- The outer shell that carries an above-knee wearer's thigh; its inside follows a model of that thigh.
- Datum: centre of the flat seat at its lower end.
- Below: a metal flange 46 mm across, with four 10 mm posts at ±9.5 mm both ways, 4.5 mm high.
- Inside: a metal plate from height 4.5 to 20.5 mm. Its side is a cone, 32° off its axis, 60 mm across at the top, with a 3 mm lower corner. It must fit without play.
- A soft inner socket nests inside.
- Front: an M12 × 1 air valve, its axis 39.6 mm up at the wall's outside and rising 20° inward.
- Brim: 234 to 297 mm up, as trimmed for the wearer.
- Load: 1,226 N and 100 N·m at every step.
- 3,000 a year, no two alike.

No two are alike, so a mould for each is out. A sheet of polypropylene is drawn by vacuum over the wearer's model, then trimmed and drilled. The model ends in a copy of the metal plate, which gives the shell a matching cone and 3 mm inside corner.

That cone matters most. It passes the bending moment into the 5.5 mm wall instead of into the floor. The floor is faced to 4.5 mm, level with the posts, and its flat seat reaches out under the wall.

Four 10.5 mm holes drop over the posts. The wall steps outward at a ledge some 170 to 185 mm up, so the shell still draws off its model. The brim is rounded.

I estimate 22 MPa at 100 N·m, against 30 MPa of yield. That is the 125 kg wearer, and it is above polypropylene's usual fatigue limit of some 10 MPa. One of 80 kg still brings 14 MPa. So in polypropylene the shell misses its load at every step. It must be laminated instead, from carbon-fibre cloth and resin over the same model and with the same wall, which endures several times 22 MPa. A cyclic test at 100 N·m still comes before any wearer.

The part in build123d (millimetres):

```python
"""Socket. Drawn by vacuum over a model of its wearer's thigh that ends in a turned twin of the socket plate.
Heights count from the sole of the foot: the centre of the flat seat lies at (-4, 0, 542), and the front faces -x."""

import functools
import math
from bisect import bisect
from build123d import *

def sin(degrees):
    return math.sin(math.radians(degrees))


def cos(degrees):
    return math.cos(math.radians(degrees))


def tan(degrees):
    return math.tan(math.radians(degrees))


UP = (0, 0, 1)
THIGH_X = -4
SOCKET_ROWS = [(542, -28, 20, -24, 24, 2), (550, -33, 25, -29, 29, 2), (558, -38, 30, -34, 34, 2), (577, -45, 47, -45, 45, 2),
               (598, -51, 56, -52, 52, 2), (640, -54, 68, -59, 59, 2), (690, -51.5, 81, -65, 64, 2.1), (720, -50.5, 89, -69, 68, 2.1),
               (752, -49, 96, -70.5, 70.5, 2.2), (782, -52, 103, -72, 73, 2.2), (805, -55, 108, -74, 75, 2.2), (850, -57, 116, -77, 78, 2.2)]
SOCKET_Z, SOCKET_LEAN, SOCKET_EDGE, SOCKET_FLOOR, SOCKET_WALL = SOCKET_ROWS[0][0], 8, 3, 562.5, 5.5  # the last two: top of the metal plate, and wall
SOCKET_BASE, SOCKET_SEAT_INSET = 4.5, 1  # the base is faced to this thickness, so that its flat seat reaches out under the wall
BOWL_Z = 640
FLARE_Z = 752
LEDGE = [(0, 711), (60, 715), (120, 723), (180, 727), (240, 723), (300, 715), (360, 711)]
LEDGE_H, LEDGE_STEP = 2.8, {690: 1, 720: 2.7, 752: 0.7}  # the wall eases in by so much at these heights and steps out at the ledge, so that it draws off its model
NEST_ROWS = [(z, *(v + (-1) ** k * LEDGE_STEP.get(z, 0) for k, v in enumerate(sides)), fullness) for z, *sides, fullness in SOCKET_ROWS]
BRIM = [(0, 780), (22, 798), (48, 824), (72, 836), (95, 835), (120, 821), (148, 799), (180, 790),
        (205, 781), (228, 773), (250, 773), (272, 784), (295, 796), (318, 793), (340, 780), (360, 780)]
VALVE_AT, VALVE_DIP = (-51, 0, 580), 20  # a point on the suction valve's axis, 5 mm in front of the wall, and its slope
VALVE_L = 13.3
VALVE_M = 12
ANCHOR_HOLES = [(x, y) for x in (-9.5, 9.5) for y in (-9.5, 9.5)]
ANCHOR_POST_D, BEDDING = 10, 0.5
PLATE_D = 60
PLATE_LAND = 0.5
PLATE_CONE = 32
PLATE_R = 3
PLATE_H = SOCKET_FLOOR - SOCKET_Z - SOCKET_BASE
PLATE_TIP_Z = PLATE_R * (1 - sin(PLATE_CONE)) - PLATE_H
PLATE_TIP_D = PLATE_D + 2 * (PLATE_TIP_Z + PLATE_LAND) * tan(PLATE_CONE)
SOCKET_PLATE = [(PLATE_TIP_D - 2 * PLATE_R * cos(PLATE_CONE), -PLATE_H), (PLATE_TIP_D, PLATE_TIP_Z, -PLATE_R), (PLATE_D, -PLATE_LAND), (PLATE_D, 0)]


def rod(at, way, d, length, mode=Mode.ADD):
    add(Solid.make_cylinder(d / 2, length, Plane(at, z_dir=way)), mode=mode)


def drill(at, way, d, depth, point=180):
    rod(at, way, d, depth, Mode.SUBTRACT)
    if point < 180:
        add(Solid.make_cone(d / 2, 0, d / 2 / tan(point / 2), Plane(Vector(at) + Vector(way) * depth, z_dir=way)), mode=Mode.SUBTRACT)


RING_POINTS = 40


def between(rows, at):
    """The row at a station, on curves that pass through the given rows without overshoot."""
    def rate(j, i):
        j = min(max(j, 0), len(rows) - 2)
        return (rows[j + 1][i] - rows[j][i]) / (rows[j + 1][0] - rows[j][0])

    def slope(j, i):
        p, q = rate(j - 1, i), rate(j, i)
        return 2 * p * q / (p + q) if p * q > 0 else 0

    k = min(max(bisect([r[0] for r in rows], at) - 1, 0), len(rows) - 2)
    h = rows[k + 1][0] - rows[k][0]
    t = (at - rows[k][0]) / h
    return [(1 + 2 * t) * (1 - t) ** 2 * rows[k][i] + t * (1 - t) ** 2 * h * slope(k, i) + t * t * (3 - 2 * t) * rows[k + 1][i] + t * t * (t - 1) * h * slope(k + 1, i)
            for i in range(1, len(rows[0]))]


def inset(rows, at, wall):
    row, before, after = (between(rows, at + d) for d in (0, -1, 1))
    return [row[i] + (-1) ** i * wall * math.hypot(1, (after[i] - before[i]) / 2) for i in range(4)] + row[4:]


def oval(angle, fullness):
    r = (abs(cos(angle)) ** fullness + abs(sin(angle)) ** fullness) ** (-1 / fullness)
    return r * cos(angle), r * sin(angle)


def closed(points):
    return Wire([Edge.make_spline(points, periodic=True, parameters=list(range(RING_POINTS + 1)))])


def ring(point, seam=18):
    return closed([Vector(point((seam + 360 * k / RING_POINTS) % 360)) for k in range(RING_POINTS)])


def hoop_point(rows, z, angle, wall):
    x0, x1, y0, y1, fullness = inset(rows, z, wall)
    u, v = oval(angle, fullness)
    return (x0 + x1 + (x1 - x0) * u) / 2, (y0 + y1 + (y1 - y0) * v) / 2, z


def hoop(rows, height, wall):
    """A ring round an upright body, that far under its skin; height gives z at each angle."""
    return ring(lambda angle: hoop_point(rows, height(angle), angle, wall))


def level(z):
    return [(0, z), (360, z)]


def raised(edge, by):
    return [(angle, z + by) for angle, z in edge]


def band(rows, low, high, wall, count):
    """Rings up a socket between two of its edges."""
    shares = [k / (count - 1) for k in range(count)]
    return [hoop(rows, lambda a: between(low, a)[0] * (1 - t) + between(high, a)[0] * t, wall) for t in shares]


def lip(rows, brim, outer, inner):
    """Rings over a rounded brim, from outside in."""
    r = (inner - outer) / 2
    return [hoop(rows, lambda a: between(brim, a)[0] + r * sin(t), outer + r - r * cos(t)) for t in range(0, 181, 45)]


def skin(*bands):
    """The solid inside a chain of lofted bands, shut by a flat face at each end."""
    faces = [face for rings in bands for face in Shell.make_loft(rings).faces()]
    return Solid(Shell([Face(bands[0][0]), *faces, Face(bands[-1][-1])])).fix()


def plate_bands():
    """The inside of the socket's end: the socket plate's rounded tip and its cone."""
    def circle(d, z):
        return ring(lambda angle: (THIGH_X + d / 2 * cos(angle), d / 2 * sin(angle), SOCKET_FLOOR + z))

    angles = [(90 - PLATE_CONE) * k / 4 for k in range(5)]
    tip = [circle(SOCKET_PLATE[0][0] + 2 * PLATE_R * sin(a), PLATE_R * (1 - cos(a)) - PLATE_H) for a in angles]
    return tip, [tip[-1], circle(PLATE_D + 2 * PLATE_LAND * tan(PLATE_CONE), 0)]


def socket_bands(brim, wall=0):
    """The socket's skin or a face under it, from the floor over the ledge to the brim."""
    ledge = [(angle, z + wall * tan(23 + SOCKET_LEAN * cos(angle))) for angle, z in LEDGE]  # an even wall round the step
    if wall:
        tip, cone = plate_bands()
        low = [tip, cone, [cone[-1], *band(NEST_ROWS, level(SOCKET_FLOOR), level(BOWL_Z), wall, 14)[1:]]]
    else:
        low = [band(NEST_ROWS, level(SOCKET_Z + SOCKET_EDGE), level(BOWL_Z), wall, 20)]
    middle = band(NEST_ROWS, level(BOWL_Z), ledge, wall, 6)
    high = band(SOCKET_ROWS, raised(ledge, LEDGE_H), level(FLARE_Z), wall, 6)
    return *low, middle, [middle[-1], high[0]], high, band(SOCKET_ROWS, level(FLARE_Z), brim, wall, 9)


def inward(bands):
    return [rings[::-1] for rings in bands[::-1]]


VALVE_WAY = Vector(cos(VALVE_DIP), 0, sin(VALVE_DIP))


@functools.cache
def socket_shell():
    corner = [hoop(SOCKET_ROWS, lambda a: SOCKET_Z + SOCKET_EDGE * t, SOCKET_SEAT_INSET * (1 - t) ** 2) for t in (0, 0.5, 1)]
    return skin(corner, *socket_bands(BRIM), lip(SOCKET_ROWS, BRIM, 0, SOCKET_WALL), *inward(socket_bands(BRIM, SOCKET_WALL)))


with BuildPart() as socket:
    add(socket_shell())
    drill(VALVE_AT, VALVE_WAY, VALVE_M, 2 * VALVE_L)
    for x, y in ANCHOR_HOLES:
        drill((THIGH_X + x, y, SOCKET_Z), UP, ANCHOR_POST_D + BEDDING, 2 * SOCKET_WALL)

result = socket.part
```
